A check valve's rubber disc, 3 mm thick, needs a piece beneath it that keeps it square in a 56 mm bronze seat bore and clamps its middle. Taking the disc's underside as zero, the bore runs down about 8 mm from there when the valve is shut, a pipe end stands 35 mm down, and the check lifts 16 mm. The piece sits on an 8 mm shank with a shoulder 10 mm down, where a nut pulls up a 12 mm washer. Above the disc, a holder presses with a round bead 14 mm across and 0.6 mm high; no water may creep along the shank at 10.3 bar from above. Up to 600 L/min of water at 0 to 60 °C flows past, and 6,000 pieces are needed yearly.

It slides in water against bronze at every start and stop, so it is moulded in acetal, which runs smoothly without grease.

Four thin legs guide it and leave the bore open between them. They run at a radius of 27.7 mm, 0.3 mm clear of the bore, and are 25 mm long. At full lift 9 mm still hangs below the seat, the whole length of the bore, and when shut the tips stay 10 mm above the pipe end.

A 3 mm plate, 46 mm across, backs the disc. Its bead, 14 mm across and 0.6 mm high, lies opposite the holder's, so the rubber is pinched from 3 to 1.8 mm round the shank. The hub is 10 mm long, level with the shoulder, so the washer stops there and the nut's torque cannot crush the disc further.

Legs and four ribs between them run into the hub and brace the plate every 45 degrees.

The model, in FreeCAD:

```python
"""Guide."""

from math import radians, sin, tan

import FreeCAD as App
import Part
from FreeCAD import Vector

DRAFT = tan(radians(1))
FLANGE_R = 65
SEAT_R = 28
PIN_D = 8
BEAD_R = 7
BEAD_H = 0.6
BEAD = [(BEAD_R - 0.8, 0), (BEAD_R - 0.4, BEAD_H), (BEAD_R + 0.4, BEAD_H), (BEAD_R + 0.8, 0)]
GUIDE_T = 3
GUIDE_R = 23
LEGS = 4
LEG_R = SEAT_R - 0.3
LEG_L = 25
GUIDE_HUB_R, GUIDE_HUB_L, GUIDE_RIB_T = 7, 10, 2.2  # legs and ribs brace the plate from its hub

ORIGIN = Vector(0, 0, 0)
Z_AXIS = Vector(0, 0, 1)


def profile(*corners):
    """A face on the XZ plane through (x, z) or (x, z, corner radius)."""
    points = [Vector(c[0], 0, c[1]) for c in corners]
    bends = []
    for i, (corner, point) in enumerate(zip(corners, points)):
        if len(corner) == 2:
            bends.append([point])
            continue
        radius = corner[2]
        back = (points[i - 1] - point).normalize()
        ahead = (points[(i + 1) % len(points)] - point).normalize()
        half = back.getAngle(ahead) / 2
        middle = (back + ahead).normalize() * (radius / sin(half) - radius)
        reach = radius / tan(half)
        bends.append([point + back * reach, point + middle, point + ahead * reach])
    edges = []
    for previous, bend in zip(bends[-1:] + bends[:-1], bends):
        edges.append(Part.LineSegment(previous[-1], bend[0]).toShape())
        if len(bend) == 3:
            edges.append(Part.Arc(*bend).toShape())
    return Part.Face(Part.Wire(edges))


def rib(outline, thick, root, tip, draft=0.6 * DRAFT):
    """A drafted rib on the XZ plane that thins from z = root to z = tip."""
    thin = thick - 2 * draft * abs(tip - root)
    corners = [(-thick / 2, root), (thick / 2, root), (thin / 2, tip), (-thin / 2, tip), (-thick / 2, root)]
    section = Part.Face(Part.makePolygon([Vector(0, y, z) for y, z in corners])).extrude(Vector(FLANGE_R, 0, 0))
    side = profile(*outline)
    side.translate(Vector(0, -thick, 0))
    return side.extrude(Vector(0, 2 * thick, 0)).common(section)


bore = PIN_D / 2 + 0.1
part = profile(
    (bore, 0), *BEAD, (GUIDE_R, 0), (GUIDE_R - 0.1, -GUIDE_T, 1.5),
    (GUIDE_HUB_R + 0.2, -GUIDE_T, 1.5), (GUIDE_HUB_R, -GUIDE_HUB_L), (bore + 0.1, -GUIDE_HUB_L), (bore, -GUIDE_T),
).revolve(ORIGIN, Z_AXIS, 360)

leg = rib([(GUIDE_HUB_R - 1, 0), (LEG_R, 0), (LEG_R - 0.2, 1.5 - LEG_L), (LEG_R - 1.2, -LEG_L), (20, -LEG_L), (12, 0.5 - GUIDE_HUB_L, 3), (GUIDE_HUB_R - 1, 0.5 - GUIDE_HUB_L)], 2.8, 0, -LEG_L)
brace = rib([(GUIDE_HUB_R - 1, -1), (GUIDE_R - 2, -1), (GUIDE_R - 2, -GUIDE_T), (12, 0.5 - GUIDE_HUB_L), (GUIDE_HUB_R - 1, 0.5 - GUIDE_HUB_L)], GUIDE_RIB_T, -1, -GUIDE_HUB_L)
for i in range(LEGS):
    angle = i * 360 / LEGS
    part = part.fuse(leg.rotated(ORIGIN, Z_AXIS, angle + 180 / LEGS))
    part = part.fuse(brace.rotated(ORIGIN, Z_AXIS, angle))

result = part.removeSplitter()
Part.show(result)
```
